- Job: the two long sides and the closed end of a flat vacuum box, between two 304 plates. The fourth side is the mouth.
- Datum: port axis, with y toward the mouth.
- Inside faces: sides at x = ±68 mm, end at y = −61.5 mm. Rollers bear on all three.
- The open end reaches y = 204.5 mm and enters a flange. Plates and flange are cut to suit the outside, which may be up to 146 mm wide.
- The plates must stand 27 mm apart. Each has a 0.4 mm deep rebate for this piece's edge. This height sets a seal's squeeze.
- Loads: 275 N from each of two rollers on the end wall, at x = ±6.7 mm; 1,340 N from a stop screw at x = −68, y = 156.5 mm, where a 2 mm pad backs the wall outside; 1 bar from outside.
- Ultra-high vacuum, baked at 150 °C.
- 400 a year.

Three faces in one line suggest one strip bent twice, which leaves no joints at the corners. I use 3 mm 304 sheet, the same metal as the plates, so that it joins them in the furnace and expands with them.

The outside comes to 142 mm wide and 269 mm long. The bends are 6 mm outside and 3 mm inside, one thickness, which 304 takes without cracking.

The height is 27 + 2 × 0.4 = 27.8 mm. Laser-cut and bent edges are not true enough for a seal's squeeze, so both edges are milled after bending, to 0.04 mm.

The stop screw is the hardest load. Taking a 27 mm wide strip of wall, held at both plates: 1,340 × 27 / 8 / (27 × 3² / 6) = 112 MPa, even before the pad helps. The two end rollers, 13.4 mm apart, share one such strip and give 46 MPa in the same way.

The model, in FreeCAD:

```python
"""Case rim. Here y = 0 is the outside of the closed end, which lies at y = -64.5 mm from the port axis."""

import FreeCAD as App
import Part
from FreeCAD import Vector

CASE_W = 142
CASE_T = 33
CASE_END_Y = -64.5
CASE_CORNER_R = 6
WALL = 3  # two plates on a bent rim
ROOM_Z = CASE_T / 2 - WALL
REBATE = 0.4
RIM_H = 2 * (ROOM_Z + REBATE)
FLANGE_Y = 199.5
SOCKET_DEPTH = 5
MOUTH_Y = FLANGE_Y + SOCKET_DEPTH
width = CASE_W
leg = MOUTH_Y - CASE_END_Y
t = WALL
radius = CASE_CORNER_R
length = RIM_H


def block(inset):
    box = Part.makeBox(width - 2 * inset, leg, length,
                       Vector(inset - width / 2, inset, -length / 2))
    corners = [e for e in box.Edges
               if abs(e.CenterOfMass.y - inset) < 1e-3 and abs(e.CenterOfMass.z) < 1e-3]
    return box.makeFillet(radius - inset, corners)


channel = block(0).cut(block(t))

result = channel
Part.show(result)
```
